One trunk of two cables serves the motors, switch and camera on a robot's boom. In this box its 17 cores part to five sockets, so that any unit can be unplugged.

- It sits on the flat side of a 45 mm square tube, which closes its open side over a rubber gasket. The tube has four M3 threads on a 103 × 27 mm rectangle.
- The trunk comes from the front through an M20 × 1.5 gland with a 22 mm hexagon.
- The five sockets have M8 × 1 threads, 11 mm hexagons and 9 mm tails. They face away from the tube.
- The cores are soldered and need room to bend.
- Rain and knocks are normal.

Make 25 a year.

Thin threads that must seal, and knocks, speak for metal, and 25 boxes don't pay for a mould. So I mill it from 6061 block, from its open side.

It measures 112 × 36 × 30 mm, which stays within the tube's 45 mm. The walls are 4 mm, four turns for the M8 × 1 sockets. The room inside is 104 × 28 mm and 26 mm deep, with fully round ends. Those leave solid corners for the long M3 screws, with 3.4 mm of metal between each hole and the room, so the gasket seals inside the screws.

The sockets stand 16 mm apart, which leaves 5 mm between the flats of their hexagons. I shift the row to the rear: the first one lies 30 mm behind the front wall, so the cores can spread once they leave the gland. The gland's thread is in the front end, 14 mm above the open side.

The part in CadQuery (millimetres):

```python
"""Junction box. The trunk enters by a gland, and each of its cores goes to one pin of five sockets. The square tube's side closes it at z = 0; its front end is at -x."""

import cadquery as cq

CLEAR = {3: 3.4, 4: 4.5, 5: 5.5, 6: 6.6, 8: 9, 10: 10.5}
JUNCTION = (112, 36, 30)
JUNCTION_WALL = 4
JUNCTION_SCREWS = (103, 27)
PORT_D = 8
PORT_X = range(-22, 43, 16)
GLAND_D = 20
GLAND_Z = 14

length, width, high = JUNCTION

room = (
    cq.Workplane("XY")
    .slot2D(length - 2 * JUNCTION_WALL, width - 2 * JUNCTION_WALL)
    .extrude(high - JUNCTION_WALL)
)
gland = (
    cq.Workplane("YZ", origin=(-length / 2, 0, GLAND_Z))
    .circle(GLAND_D / 2)
    .extrude(3 * JUNCTION_WALL)
)

box = (
    cq.Workplane("XY")
    .box(length, width, high, centered=(True, True, False))
    .edges("|Z")
    .fillet(4)
    .faces(">Z")
    .workplane(origin=(0, 0, high))
    .rarray(*JUNCTION_SCREWS, 2, 2)
    .hole(CLEAR[3])
    .cut(room)
    .faces(">Z")
    .workplane(origin=(0, 0, high))
    .pushPoints([(x, 0) for x in PORT_X])
    .hole(PORT_D, JUNCTION_WALL)
    .cut(gland)
)

result = box
```
